At the bottom of a drone's spray tank a cap closes the outlet and holds a strainer in place. The crew unscrews it by hand, in wet gloves, after draining the tank through a small cock in its middle. Depths count from the neck's rim towards the tank.

- Neck thread M64 × 2, from 0 to 18 mm; a 78 mm collar begins at 23.
- A hose fitting sticks out sideways from 25 mm on. It must stay in place when the cap comes off.
- A flat seal, 38 × 65 mm, is squeezed to 1.6 mm on the rim.
- The cock has an M10 × 1 thread 8 mm long.
- Liquid stands up to 0.4 m above; pesticide, mud and stubble.
- 100 a year.

Liquid 0.4 m deep presses on the cap with little more than 10 N, so grip and thread lengths set its shape. Polypropylene resists the chemicals. It is turned from a slug, thread first, since a hundred a year don't repay an unscrewing mould.

The roof is 10 mm thick, so the cock's 8 mm thread is held over its full length. The skirt is 22 mm deep. With the seal squeezed it ends 20.4 mm below the rim, 2.6 mm short of the collar and clear of the hose fitting. About 14.5 mm of the M64 × 2 thread engages, some seven turns.

Outside it is 84 mm across, a size a gloved hand can close round. Twelve milled flutes, 2.5 mm deep, give grip and leave 7 mm of wall over the thread relief. They stop 8 mm above the mouth, where a plain band keeps the skirt's edge whole.

The model, in OpenSCAD:

```openscad
// Sump cap. Holds the outlet strainer in the neck. The tank is emptied by the cock in its middle before it comes off.

$fn = 96;

PORT_THREAD = [10, 1];
SUMP_THREAD = [64, 2];
NECK_H = 26;
NECK_FLANGE = [7, 3];
RELIEF = 5;
SUMP_CAP = 84;
SUMP_ROOF = 10;
FLUTE_D = 12;
FLUTE_DEPTH = 2.5;
FLUTE_BAND = 8;
SUMP_FLUTES = 12;
eps = 0.01;

// Roof, thread relief, thread and mouth of a screw cap whose roof's underside lies at z = 0.
function cap_inside(thread, skirt) =
    let (r = thread[0] / 2)
    [[r + 0.5, 0], [r + 0.5, -RELIEF], [r, -RELIEF], [r, -skirt]];

module flutes(d, count) {
    for (i = [0 : count - 1])
        rotate(i * 360 / count)
            translate([(d + FLUTE_D) / 2 - FLUTE_DEPTH, 0])
                circle(d = FLUTE_D);
}

SUMP_SKIRT = NECK_H - NECK_FLANGE[1] - 1;
SUMP_CAP_OUTSIDE = [
    [SUMP_CAP / 2 - 1, -SUMP_SKIRT],
    [SUMP_CAP / 2, 1 - SUMP_SKIRT],
    [SUMP_CAP / 2, SUMP_ROOF - 3],
    [SUMP_CAP / 2 - 3, SUMP_ROOF]
];

module cap() {
    difference() {
        rotate_extrude($fn = 192)
            polygon(concat(
                SUMP_CAP_OUTSIDE,
                [[0, SUMP_ROOF], [0, 0]],
                cap_inside(SUMP_THREAD, SUMP_SKIRT)
            ));

        translate([0, 0, -eps])
            cylinder(d = PORT_THREAD[0], h = SUMP_ROOF + 2 * eps);

        translate([0, 0, FLUTE_BAND - SUMP_SKIRT])
            linear_extrude(SUMP_SKIRT + SUMP_ROOF)
                flutes(SUMP_CAP, SUMP_FLUTES);
    }
}

cap();
```
